Please design the front panel of a low, faceted machine body. It closes the front and carries lamps, a camera, two range sensors and an air intake.

Heights are from the ground, widths from the centre plane, depths from the upright front plane. Those of the body are to the inner faces of its sheets. The deck ends 585 mm out, 1,058 mm high and 60 mm back. The side panels meet the front plane 635 mm out, from 740 to 946 mm high, and slope from there to the deck's corners. Below 740 mm the front is free, but must stay above 600 mm.

Lamp housings 350 x 140 mm sit behind it, centred 328 mm out at 818 mm. The camera is central at 882 mm, with two M5 screws 40 mm apart and a lead. The sensors are M22, 575 mm out at 810 mm. Radiator air should enter low down, from ahead and below: mostly through the open underside, between this panel and the 30 kW radiator's bulkhead 170 mm behind the front plane, and also through a removable grille with M6 screws 340 mm apart. Outdoors, dusty. 60 a year.

Three flat facets meet all these edges, so the panel is one laser-cut blank of 2 mm DC01 with two bends. A pressed or moulded nose would need a tool that 60 a year can't repay.

The upright face holds everything that must look ahead. Above it a brow leans back 28 degrees to the deck. Below it the face tapers to 1,230 mm wide at 700 mm high, and a chin turns back 35 degrees to 640 mm. The intake is cut in the chin, 314 x 36 mm, so it points 35 degrees below level. It only helps: warmed by 30 degrees, the air for 30 kW is about 0.83 m3/s, which would be 73 m/s through these 113 cm2. Most of it comes up behind the chin, where the gap to the bulkhead is 1,170 x 128 mm, or 0.15 m2. Even alone this gap takes it all at 5.5 m/s, so it must stay open. Two 8.7 mm holes beside it take pressed-in M6 nuts for the grille.

The lamp openings are 340 x 130 mm, 5 mm smaller all round than the housings, so the panel hides their edges and the weld lies behind. Sensor holes are 22.5 mm. Free edges stand back 0.1 mm for the welds to the sides and deck. All holes are cut flat, before bending.

The model, in build123d:

```python
"""Nose. x runs from the centre plane, y ahead and z up from the ground; the brief's front plane is y = 1590."""

from math import radians, tan
from build123d import *

RIGHT = (1, 0, 0)
AHEAD = (0, 1, 0)
UP = (0, 0, 1)
SIDES = (1, -1)
CLEAR = {3: 3.4, 4: 4.5, 5: 5.5, 6: 6.6, 8: 9, 10: 11, 12: 13.5, 16: 17.5, 20: 22, 24: 26}
SKIN, SKIN_BEND = 2, 3
BODY_X = 635
DECK_X = 585
DECK_Z = 1188
WAIST_Z = 1088
RIDGE_Y = 880
BROW_Y = 1530
NOSE_Y = 1590
BONNET_SLOPE = 0.2
NOSE_LOW_X, NOSE_LOW_Z, CHIN_X, CHIN = 615, 700, 585, (1548, 640)
BROW_Z, NOSE_TOP_Z = DECK_Z - BONNET_SLOPE * (BROW_Y - RIDGE_Y), WAIST_Z - BONNET_SLOPE * (NOSE_Y - RIDGE_Y)
SILL_Z = 740
POCKET = (350, 140)
POCKET_AT = (328, 818)
CAMERA = (70, 70, 40)
CAMERA_Z = 882
SONAR_AT = (575, 810)
GRILLE = (370, 54)
GRILLE_SLOT = (36, 14)


def folded(thickness, radius, *facets, gap=0.1):
    """Sheet metal on the outside of flat facets, each listed anticlockwise from outside.

    A facet is folded from the first earlier one that shares an edge with it; free edges stand back by gap for a weld.
    """
    rims = [[Vector(p) for p in facet] for facet in facets]
    normals = [sum((a.cross(b) for a, b in zip(rim, rim[1:] + rim[:1])), Vector()).normalized() for rim in rims]
    sides = {(facet[k], facet[(k + 1) % len(facet)]): (n, k) for n, facet in enumerate(facets) for k in range(len(facet))}
    folds = [min((*sides[b, a], n, k) for (a, b), (m, k) in sides.items() if m == n and (b, a) in sides) for n in range(1, len(facets))]
    setback = {}
    for parent, i, child, k in folds:
        setback[parent, i] = setback[child, k] = radius * tan(radians(normals[parent].get_angle(normals[child])) / 2)
    trimmed = []
    for n, rim in enumerate(rims):
        inward = [normals[n].cross(b - a).normalized() for a, b in zip(rim, rim[1:] + rim[:1])]
        trimmed.append([])
        for k, corner in enumerate(rim):
            a, b, lean = setback.get((n, (k - 1) % len(rim)), gap), setback.get((n, k), gap), inward[k - 1].dot(inward[k])
            trimmed[n].append(corner + (inward[k - 1] * (a - b * lean) + inward[k] * (b - a * lean)) / (1 - lean * lean))
    solids = [Solid.extrude(Face(Wire.make_polygon(rim)), normal * thickness) for rim, normal in zip(trimmed, normals)]
    for parent, i, child, k in folds:
        start, end = trimmed[parent][i], trimmed[parent][(i + 1) % len(rims[parent])]
        along, out = (end - start).normalized(), normals[parent]
        first = start + along * (max(0, (trimmed[child][(k + 1) % len(rims[child])] - start).dot(along)) + thickness)
        last = end + along * (min(0, (trimmed[child][k] - end).dot(along)) - thickness)
        edge = Face(Wire.make_polygon([first, last, last + out * thickness, first + out * thickness]))
        solids.append(Solid.revolve(edge, out.get_angle(normals[child]), Axis(first - out * radius, along)))
    return solids[0].fuse(*solids[1:], tol=1e-4).clean()


def drill(diameter, depth, plane, *points):
    """Flat-ended holes that go into the open part against the plane's normal."""
    with Locations(*(plane.location * Pos(*p) for p in points or [(0, 0)])):
        Cylinder(diameter / 2, depth, align=(Align.CENTER, Align.CENTER, Align.MAX), mode=Mode.SUBTRACT)


def at(x=0, y=0, z=0, way=UP, ref=None):
    """A place whose z axis points along way and whose x axis along ref."""
    return Location(Plane((x, y, z), x_dir=ref or (AHEAD if abs(Vector(way).X) > 0.9 else RIGHT), z_dir=way))


def facing(x=0, y=0, z=0, way=UP):
    return Plane(at(x, y, z, way))


def mirrored(*points):
    """A facet from its right half's corners."""
    return [*points, *((-x, y, z) for x, y, z in points[::-1])]


def fixings(size):
    """Two tapped holes in the back of a lamp or unit of that size."""
    return [(s * (size[0] / 2 - 15), 0) for s in SIDES]


def mounting(plane, size, screw, lead=12):
    """Holes in the open panel for a unit's two screws and its lead."""
    drill(CLEAR[screw], SKIN, plane, *fixings(size))
    if lead:
        drill(lead, SKIN, plane)


def grille_seat():
    return facing(0, (NOSE_Y + CHIN[0]) / 2, (NOSE_LOW_Z + CHIN[1]) / 2, (0, NOSE_LOW_Z - CHIN[1], CHIN[0] - NOSE_Y)).offset(SKIN)


top, sill, low = (BODY_X, NOSE_Y, NOSE_TOP_Z), (BODY_X, NOSE_Y, SILL_Z), (NOSE_LOW_X, NOSE_Y, NOSE_LOW_Z)
face = facing(y=NOSE_Y + SKIN, way=AHEAD)
with BuildPart() as nose:
    add(folded(SKIN, SKIN_BEND, mirrored(top, sill, low), mirrored((DECK_X, BROW_Y, BROW_Z), top), mirrored(low, (CHIN_X, *CHIN))))
    with BuildSketch(face):
        with Locations(*((s * POCKET_AT[0], -POCKET_AT[1]) for s in SIDES)):
            RectangleRounded(POCKET[0] - 2 * SKIN - 6, POCKET[1] - 2 * SKIN - 6, 8)
    extrude(amount=-SKIN, mode=Mode.SUBTRACT)
    mounting(facing(0, NOSE_Y + SKIN, CAMERA_Z, AHEAD), CAMERA, 5)
    drill(22.5, SKIN, face, *((s * SONAR_AT[0], -SONAR_AT[1]) for s in SIDES))
    with BuildSketch(grille_seat()):
        RectangleRounded(GRILLE[0] - 56, GRILLE_SLOT[0], 7)
        with Locations(*fixings(GRILLE)):
            Circle(8.7 / 2)
    extrude(amount=2 * SKIN, both=True, mode=Mode.SUBTRACT)

result = nose.part
```
